Requirements for the part that trips the end-of-range switches in a therapy drive, 400 a year:

- It sits on the end of the output shaft, 12 mm across with two flats 10 mm apart and 5.5 mm long. A magnet in the shaft's end must stay uncovered.
- Two small switches point at the shaft, 60° to each side of a centre line. Their plungers' free tips are 19.2 mm from the axis. They trip when pressed 1 mm and must never be pressed the full 2 mm. At mid-range the shaft's flats lie parallel to the centre line. The plungers are 2.9 mm high and start 0.45 mm above the shoulder where the flats begin.
- One kind of drive works over ±50°, another over ±40°. Steel stops follow 5° beyond. The switch should trip about 2° past the range and stay tripped up to the stop.
- The same part should suit both kinds.
- Only the plungers' light spring force acts on it. Dry, indoors.

Two ranges on one part mean two lobes, opposite each other; the cam is turned half round for the second drive, which the shaft's two flats allow.

The base radius is 18.5 mm, 0.7 clear of the plungers. The lobes rise 2.2 mm to 20.7, which presses a plunger 1.5 of its 2 mm. Each crest reaches its switch just at the steel stop: with switches at 60°, that takes a crest of ±5° for the ±50° drive and ±15° for the ±40° one. Ramps about 11° long lead up to the crests, so the switch trips a little past the range and the plunger isn't knocked sideways.

It is 3 mm thick, shorter than the flats, so the magnet stays free. The bore has 0.2 mm of play on the shaft. Left loose, the cam could turn 1.8° either way and slide along the flats, so it is glued on: it is set so that both switches trip about 2° past the range, and held there until the glue is hard.

The forces are tiny and the outline is odd, so it is sintered in PA12. That needs no tool, and the nylon slides well on the plungers.

CAD program (build123d, mm):

```python
"""Switch cam. The narrow lobe serves the drive that works over 50 degrees each way; turned half round, the wide one serves that of 40.
A switch trips 2 degrees past the end of the range, and is pressed 1.5 of its 2 at the hard stop."""

import math
from build123d import *

TAIL_D = 12
TAIL_FLATS = 10
FLEX_RANGE, TILT_RANGE = 50, 40  # each way from the middle
STOP_BEYOND = 5
CAM_R = 18.5
CAM_LIFT = 2.2
CAM_RAMP = 15
CAM_T = 3
SWITCH_ANGLE = 60


def polar(radius, angle):
    return radius * math.cos(math.radians(angle)), radius * math.sin(math.radians(angle))


with BuildPart() as cam:
    with BuildSketch():
        Circle(CAM_R)
        for half, middle in ((FLEX_RANGE, 270), (TILT_RANGE, 90)):
            lobe = SWITCH_ANGLE - half - STOP_BEYOND
            with BuildLine():
                crest = ThreePointArc(*(polar(CAM_R + CAM_LIFT, middle + a) for a in (-lobe, 0, lobe)))
                Polyline(crest @ 1, polar(CAM_R - 0.5, middle + lobe + CAM_RAMP), (0, 0), polar(CAM_R - 0.5, middle - lobe - CAM_RAMP), crest @ 0)
            make_face()
        with BuildSketch(mode=Mode.SUBTRACT):
            Circle(TAIL_D / 2 + 0.1)
            Rectangle(TAIL_FLATS + 0.2, 2 * TAIL_D, mode=Mode.INTERSECT)
    extrude(amount=CAM_T)

result = cam.part
```
